We need the base that ties a robot arm's column to its plinth. Datum: the shoulder axis, x forward.

- **Plinth:** 300 mm square, M12 bolts at (±100, ±100). The robot must be pinned so that it can return to the same place. The plinth may be slightly uneven.
- **Column above:** it covers x −126 to 104 and y ±87. Its end has M8 threads, 18 mm deep, at (93, ±28), (35, ±79), (−43, ±79) and (−117, ±79). Two 6 mm dowels stand 8 mm out of it at (−4, ±79).
- **Earth:** a lead with an M4 ring terminal arrives inside the column near (−80, 50).

Swung at full reach, with shoulder and elbow both at full speed, the arm tilts the column with up to 2500 N m; it twists it with 395 N m. Dry hall, frequent moves. 800 a year.

Tilt over a corner pulls one floor bolt with at most 2500 / 0.28 = 8.9 kN, which is little for an M12 of class 8.8, tightened to some 40 kN, so the plate is sized by its screws. It is S235, laser cut from 20 mm plate, milled to 18 mm and zinc plated.

Eight M8 heads sink 9 mm into the underside and leave 9 mm of steel under each. A cross 140 mm wide and 1 mm deep is milled below, so the foot stands on four corner pads and not on its middle.

The outline is 250 × 240 mm with 10 mm corner chamfers. The M12 holes are 16 mm wide for adjustment. Their 25 mm spot faces stay 0.5 mm clear of the column. A 24 mm washer in each leaves 1 mm of adjustment each way. It must be hardened and 3 mm thick, for the hole's chamfered mouth is 18 mm wide, as wide as the bolt's head. Four 6 mm holes can take pins to the plinth. Two pins are enough and don't fight: the plinth is drilled and reamed for them through the front pair of holes, once the robot stands right.

For the column's dowels there is one round hole and one slot 7 mm long that points at it. The pair locates without fighting over its spacing. An M4 thread takes the earth lead.

The model, in FreeCAD:

```python
"""Foot."""

import math
import FreeCAD as App
import Part
from FreeCAD import Vector

PITCH = {3: 0.5, 4: 0.7, 5: 0.8, 6: 1, 8: 1.25, 10: 1.5}
CLEAR = {3: 3.4, 4: 4.5, 5: 5.5, 6: 6.6, 8: 9, 10: 11}
RUN_OUT = 3  # pitches drilled beyond a blind thread
LEAD_IN = 0.5
DOWEL, DOWEL_DEPTH = 6, 9
DOWEL_PLAY = 0.5  # each way, in the slot that takes the second dowel of a pair


def both_sides(*points):
    return [(x, side * y) for x, y in points for side in (1, -1)]


def corners(x, y, centre=(0, 0)):
    return [(centre[0] + u, centre[1] + v) for u, v in both_sides((x, y), (-x, y))]


FOOT_FRONT, FOOT_REAR, FOOT_WIDTH, FOOT_T, FOOT_CORNER = 122, -128, 240, 18, 10
FLOOR_BOLTS, FLOOR_BOLT_D = corners(100, 100), 16  # M12 floor bolts on a 200 square
FLOOR_PINS = both_sides((102, 75), (0, 100))
SPOT_FACE, FOOT_RELIEF = (25, 1), (140, 1)  # for the floor bolts' washers; the cross that leaves four pads to stand on
FOOT_EARTH, EARTH_THREAD = (-80, 50), 9
NOTCH_W = 15
NOTCH_DEPTH = 9
COLUMN_BOLTS = both_sides((93, 28), (35, 79), (-43, 79), (-117, 79))
COLUMN_DOWELS = both_sides((-4, 79))


def rod(d, z0, z1, at=((0, 0),)):
    """Cylinders from z0 to z1 at these points of a plane."""
    return [Part.makeCylinder(d / 2, abs(z1 - z0), Vector(x, y, min(z0, z1))) for x, y in at]


def tapped(m, z, depth, at):
    """Blind threads from the face at z; a negative depth goes down."""
    end = z + depth + math.copysign(RUN_OUT * PITCH[m], depth)
    return rod(m, z, z + depth, at) + rod(core(m), z + depth, end, at)


def core(m):
    return round(m - PITCH[m] + 0.01, 1)


def seat(d, z, depth, at=((0, 0),), lead=LEAD_IN):
    """A bore with its lead-in, from the face at z; a negative depth goes down."""
    way = Vector(0, 0, math.copysign(1, depth))
    seats = []
    for x, y in at:
        face = Vector(x, y, z)
        cone = Part.makeCone(d / 2 + lead, d / 2, lead, face, way)
        bore = Part.makeCylinder(d / 2, abs(depth) - lead, face + way * lead, way)
        seats.append(cone.fuse(bore))
    return seats


def dowel_slot(pair, z, by=0):
    """The slot for the second dowel of a pair, at height z and grown by this much; it points at the first."""
    first, second = [Vector(x, y, z) for x, y in pair]
    r = DOWEL / 2 + by
    along = (first - second).normalize()
    side = Vector(-along.y, along.x, 0) * r
    a = second + along * DOWEL_PLAY
    b = second - along * DOWEL_PLAY
    return Part.Wire([
        Part.Arc(a - side, a + along * r, a + side).toShape(),
        Part.LineSegment(a + side, b + side).toShape(),
        Part.Arc(b + side, b - along * r, b - side).toShape(),
        Part.LineSegment(b - side, a - side).toShape(),
    ])


def dowel_seats(z, depth, pair):
    """An H7 hole that locates and an H7 slot that clocks, with their lead-ins, from the face at z; a negative depth goes down."""
    rows = [
        dowel_slot(pair, z, LEAD_IN),
        dowel_slot(pair, z + math.copysign(LEAD_IN, depth)),
        dowel_slot(pair, z + depth),
    ]
    return seat(DOWEL, z, depth, pair[:1]) + [Part.makeLoft(rows, True, True)]


def foot_outline():
    y, c = FOOT_WIDTH / 2, FOOT_CORNER
    points = [
        (FOOT_REAR + c, -y), (FOOT_FRONT - c, -y), (FOOT_FRONT, -y + c), (FOOT_FRONT, y - c),
        (FOOT_FRONT - c, y), (FOOT_REAR + c, y), (FOOT_REAR, y - c), (FOOT_REAR, -y + c),
    ]
    return Part.Face(Part.makePolygon([Vector(u, v, 0) for u, v in points + points[:1]]))


foot = foot_outline().extrude(Vector(0, 0, FOOT_T))
foot = foot.makeChamfer(1, [e for e in foot.Edges if e.CenterOfMass.z > FOOT_T - 0.01])
foot = foot.cut(rod(SPOT_FACE[0], FOOT_T, FOOT_T - SPOT_FACE[1], FLOOR_BOLTS))
foot = foot.cut(seat(FLOOR_BOLT_D, FOOT_T - SPOT_FACE[1], SPOT_FACE[1] - FOOT_T, FLOOR_BOLTS, lead=1))

length, (width, height) = 2 * FOOT_WIDTH, FOOT_RELIEF
foot = foot.cut(Part.makeBox(length, width, height, Vector(-length / 2, -width / 2, 0)))
foot = foot.cut(Part.makeBox(width, length, height, Vector(-width / 2, -length / 2, 0)))

foot = foot.cut(seat(DOWEL, FOOT_T, -FOOT_T, FLOOR_PINS))
foot = foot.cut(dowel_seats(FOOT_T, -DOWEL_DEPTH, COLUMN_DOWELS))
foot = foot.cut(tapped(4, FOOT_T, -EARTH_THREAD, [FOOT_EARTH]))
foot = foot.cut(rod(CLEAR[8], 0, FOOT_T, COLUMN_BOLTS))
foot = foot.cut(rod(NOTCH_W, 0, NOTCH_DEPTH, COLUMN_BOLTS))

result = foot.removeSplitter()
Part.show(result)
```
